- Turns with a robot's base joint and hits a fixed blade at the end of travel.
- Carrier: a ring of C45 steel, of 240 mm diameter with a slot 60.12 wide down its side. The slot's flat floor lies 110 mm from the joint's axis.
- Heights count down from the underside of a reducer flange that crosses the slot. The ring ends at 62; below it stands a fixed housing of about 125 mm radius.
- Blade: 20 mm thick, from 140 to 190 mm radius, with its top at 58.
- Load: 8 kN from the drive; 34 kN sideways, either way, in a full-speed crash. The blade is meant to bend, the dog is not.
- Open to spatter.
- 300 a year.

The dog has to outlast the blade, so it is milled from 42CrMo4 in one piece: a body in the slot and a rib that reaches the blade.

The body is 60 x 60 mm and 20 thick, and stops 1 mm below the flange. Four M10 screws hold it in, but the slot's flanks take the blow. Each touches the body over 6.2 x 60 mm, so 34 kN gives 91 MPa on average. But the blade strikes 35 mm below the body's middle and tilts it in the slot, which raises this to about 91 x (1 + 6 x 35/60) = 410 MPa at the lower end. C45 yields at 300 to 400 MPa, so a full-speed crash bruises the ring there: when the bent blade is changed, the slot's flanks must be looked at too, and the ring changed if the dog has worked loose in it.

The rib is 20 mm thick and stands 34 mm out, to a radius of 164. That overlaps the blade by 24 mm. Its toe hangs 13 mm below the body, to 74, for 16 mm of overlap in height, and passes outside the fixed housing. At the root, 34 kN x 22 mm on 60 x 20²/6 mm³ gives 187 MPa in bending; the low toe adds twist of similar size. Above the toe the rib slopes back, since nothing meets it there. The screw heads clear it by 3 mm.

The model, in FreeCAD:

```python
"""Stop dog."""

import math
import FreeCAD as App
import Part
from FreeCAD import Vector

CLEAR = {3: 3.4, 4: 4.5, 5: 5.5, 6: 6.6, 8: 9, 10: 11, 12: 13.5}  # clearance holes
DOG = (20, 60, 60)
DOG_Z = 243
DOG_PITCH = (42, 34)
DOG_RIB, DOG_TOE = (34, 20), (13, 15)  # how far the rib stands out, and its width; its full part reaches so far below and above the body's lower end


def outline(corners):
    """A polygon; a third number rounds that corner."""
    points = [Vector(p[0], 0, p[1]) for p in corners]
    bends = []  # where each corner begins, its middle and where it ends
    for i, corner in enumerate(corners):
        point = points[i]
        if len(corner) == 2:
            bends.append((point, point, point))
            continue
        radius = corner[2]
        back = (points[i - 1] - point).normalize()
        ahead = (points[(i + 1) % len(points)] - point).normalize()
        half = back.getAngle(ahead) / 2
        start = point + back * (radius / math.tan(half))
        end = point + ahead * (radius / math.tan(half))
        middle = point + (back + ahead).normalize() * (radius / math.sin(half) - radius)
        bends.append((start, middle, end))
    edges = []
    for i, (start, middle, end) in enumerate(bends):
        edges.append(Part.LineSegment(bends[i - 1][2], start).toShape())
        if len(corners[i]) > 2:
            edges.append(Part.Arc(start, middle, end).toShape())
    return Part.Face(Part.Wire(edges))


DOG_SCREWS = [(u * DOG_PITCH[0] / 2, DOG_Z + DOG[2] / 2 + v * DOG_PITCH[1] / 2) for u in (-1, 1) for v in (-1, 1)]


def dog_rib():
    """From the side; x = 0 is the floor of the dog's slot, z = 0 the lower end of its body."""
    front, tip = -DOG[0], -DOG[0] - DOG_RIB[0]
    return outline([(front, -DOG_TOE[0]), (front, DOG[2]), (front - 4, DOG[2]), (tip, DOG_TOE[1], 8), (tip, -DOG_TOE[0], 3)])


thick, width, height = DOG
body = Part.makeBox(thick, width, height, Vector(-thick, -width / 2, 0))
rib = dog_rib().translated(Vector(0, -DOG_RIB[1] / 2, 0)).extrude(Vector(0, DOG_RIB[1], 0))
holes = [Part.makeCylinder(CLEAR[10] / 2, thick, Vector(-thick, y, z - DOG_Z), Vector(1, 0, 0)) for y, z in DOG_SCREWS]

result = body.fuse(rib).cut(holes).removeSplitter()
Part.show(result)
```
